A small aircraft's wing is bolted down onto its pod. The front pair of bolts needs a seat that spans the pod just behind a plywood frame.

Datum: heights from the pod's base line, lengths from the frame's rear face, widths from the centre line.

- Two M5 bolts at 8 mm aft, 35 mm each side. Their ends reach down to 109 mm height.
- The wing's underside is at 121.4 mm over the bolts and is slightly curved. It must rest on the seat.
- The pod's inner half-width here is about 63 mm. The shells are 1 mm plastic, to be bonded.
- The frame is 4 mm thick, with 4.2 mm holes at 114 mm height, 35 mm each side.
- In a 6 g pull-up the pod's weight pulls each bolt with 150 N.
- The wing comes off often, so the threads must last.
- Keep it light.

The top has to match the wing's curve and the ends the pod's, and only a few dozen are made. Printed PA12 gives both shapes without a tool.

The seat is a beam 14 mm wide from wall to wall, with its foot at 108 mm, so it is about 13 mm deep at the bolts. Its ends are bonded to the shells: 150 N over some 14 × 13 mm is 0.8 MPa.

Nylon threads would wear, so each bolt gets a brass insert 8 mm long. It is melted in from below, and the bolt's pull draws it further in. The bolt engages about 7 mm of it.

Between the bolts and outside them, pockets from below leave 1.5 mm side walls and a roof of about 3 mm. Solid material stays round each bolt. There a rib reaches forward to the frame, and a 4 mm peg enters its hole, so the seat finds its own place during gluing.

The model, in CadQuery:

```python
"""Front wing seat: x from the centre line to port, y aft from the wing's leading edge, z up from the pod's base line. The frame's rear face is y = 65."""

import math
import cadquery as cq

GLUE = 0.1  # bond line
WALL = 1.5  # side walls beside the pockets
CLEAR = 5.5  # clearance hole of the wing bolt
WING_TAIL, WING_SLOPE, WING_STRAIGHT = -0.0116, -0.044, 0.46  # the wing's lower face
WING_Z = 135
CHORD = 336
WING_BOLT_X, WING_BOLT_Y = 35, 73
POD_ROWS = [
    (-296, 52, 29, 133, 81, 2, 2),
    (-260, 53, 28, 134, 81, 2, 2),
    (-225, 55, 13, 136, 84, 2.3, 2.2),
    (-170, 58, 4, 138, 92, 3, 2.3),
    (-90, 61, 1, 140, 102, 3.4, 2.3),
    (0, 64, 2, 143, 112, 3.9, 2.3),
    (120, 65, 4, 143, 115, 3.9, 2.3),
    (240, 60, 6, 142, 112, 3.8, 2.3),
    (330, 52, 7, 139, 108, 3.4, 2.3),
    (400, 44, 8, 134, 106, 3, 2.3),
    (440, 39, 19, 133, 108, 2.4, 2.2),
    (470, 35, 45, 153, 120, 2.1, 2),
    (495, 33, 73, 175, 140, 2, 2),
    (520, 33, 104, 182, 150, 2, 2),
    (545, 32, 119, 183, 152, 2, 2),
    (570, 29, 124, 182, 153, 2, 2),
]
POD_WALL = 1
POD_GLUE = 0.15
POD_DRAFT = 3
POD_INSIDE = -POD_WALL - POD_GLUE
FRONT_FRAME_Y = 61
FRAME = 4
PEG = 4
PEG_Z = 114


def sin(degrees):
    return math.sin(math.radians(degrees))


def cos(degrees):
    return math.cos(math.radians(degrees))


def tan(degrees):
    return math.tan(math.radians(degrees))


def steps(first, last, count):
    return [first + (last - first) * k / count for k in range(count + 1)]


def wing_z(y):
    """The height of the wing's lower face at a station."""
    u = y / CHORD
    r = min(math.sqrt(u / WING_STRAIGHT), 1)
    return WING_Z + CHORD * (WING_TAIL + WING_SLOPE * (1 - u) - (WING_TAIL + WING_SLOPE) * (1 - r) ** 2)


def pod_row(y):
    """The row at any station, on curves that pass through the given rows and never overshoot them."""
    rates = [[(v - u) / (b[0] - a[0]) for u, v in zip(a, b)] for a, b in zip(POD_ROWS, POD_ROWS[1:])]
    slopes = [rates[0], *([2 * p * q / (p + q) if p * q > 0 else 0 for p, q in zip(a, b)] for a, b in zip(rates, rates[1:])), rates[-1]]
    k = min(max(sum(row[0] <= y for row in POD_ROWS) - 1, 0), len(rates) - 1)
    h = POD_ROWS[k + 1][0] - POD_ROWS[k][0]
    t = (y - POD_ROWS[k][0]) / h
    return [(1 + 2 * t) * (1 - t) ** 2 * a + t * (1 - t) ** 2 * h * p + t * t * (3 - 2 * t) * b + t * t * (t - 1) * h * q
            for a, b, p, q in zip(POD_ROWS[k], POD_ROWS[k + 1], slopes[k], slopes[k + 1])]


def pod_point(y, angle, offset=0):
    """A point of the pod at an angle round it (-90 the keel, 0 the port side, 90 the spine), or so far outside it."""
    if offset:
        normal = (pod_point(y + 1, angle) - pod_point(y - 1, angle)).cross(pod_point(y, angle + 0.1) - pod_point(y, angle - 0.1)).normalized()
        return pod_point(y, angle) + cq.Vector(normal.x, 0, normal.z) * (offset / (1 - normal.y**2))
    _, half, keel, spine, widest, above, below = pod_row(y)
    height, power = (spine - widest, above) if sin(angle) > 0 else (widest - keel, below)
    radius = (abs(cos(angle) / half) ** power + abs(sin(angle) / height) ** power) ** (-1 / power)
    lean = tan(POD_DRAFT) * min(power - 2, 1) * abs(radius * cos(angle)) / height
    return cq.Vector(radius * cos(angle), y, widest + radius * sin(angle) * (1 - lean))


def pod_stations(y0, y1):
    return steps(y0, y1, max(round((y1 - y0) / 10), 4))


def pod_section(y, offset):
    points = [pod_point(y, angle, offset) for angle in steps(-90, 270, 48)[:-1]]
    return cq.Wire.assembleEdges([cq.Edge.makeSpline(points, periodic=True, parameters=steps(0, 1, 48))])


def pod_body(y0, y1, offset):
    """All that lies inside an offset of the pod."""
    return cq.Workplane(obj=cq.Solid.makeLoft([pod_section(station, offset) for station in pod_stations(y0, y1)]))


def wing_underside(y0, y1, top):
    """The wing's lower face and all above it."""
    shares = steps(math.sqrt(y0), math.sqrt(y1), 12)
    return (
        cq.Workplane("YZ")
        .spline([(r * r, wing_z(r * r)) for r in shares])
        .lineTo(y1, top)
        .lineTo(y0, top)
        .close()
        .extrude(100, both=True)
    )


SEAT_FOOT, SEAT_WIDTH, SEAT_INSERT = 108, 14, 8
frame = FRONT_FRAME_Y + FRAME + GLUE
span = (frame, WING_BOLT_Y + SEAT_WIDTH / 2)
height = WING_Z - SEAT_FOOT
bolts = [(-WING_BOLT_X, 0), (WING_BOLT_X, 0)]
pad_y = (span[0] + span[1]) / 2 - WING_BOLT_Y

seat = (
    cq.Workplane("XY", origin=(0, WING_BOLT_Y, SEAT_FOOT))
    .rect(140, SEAT_WIDTH)
    .extrude(height)
    # pockets
    .pushPoints([(0, 0)])
    .rect(54, SEAT_WIDTH - 2 * WALL)
    .pushPoints([(-48.5, 0), (48.5, 0)])
    .rect(11, SEAT_WIDTH - 2 * WALL)
    .cutBlind(10.5)
    # bolt pads, forward to the frame
    .pushPoints([(-WING_BOLT_X, pad_y), (WING_BOLT_X, pad_y)])
    .rect(8, span[1] - span[0])
    .extrude(height)
    # bolt holes and their inserts
    .pushPoints(bolts)
    .circle(CLEAR / 2)
    .cutBlind(30)
    .pushPoints(bolts)
    .circle(6 / 2)
    .cutBlind(SEAT_INSERT)
)
seat = seat.cut(wing_underside(span[0] - 5, span[1] + 5, 170))
seat = seat.intersect(pod_body(span[0] - 5, span[1] + 5, POD_INSIDE))

pegs = cq.Workplane("XZ", origin=(0, frame, PEG_Z)).pushPoints(bolts).circle(PEG / 2).extrude(FRAME)

result = seat.union(pegs)
```
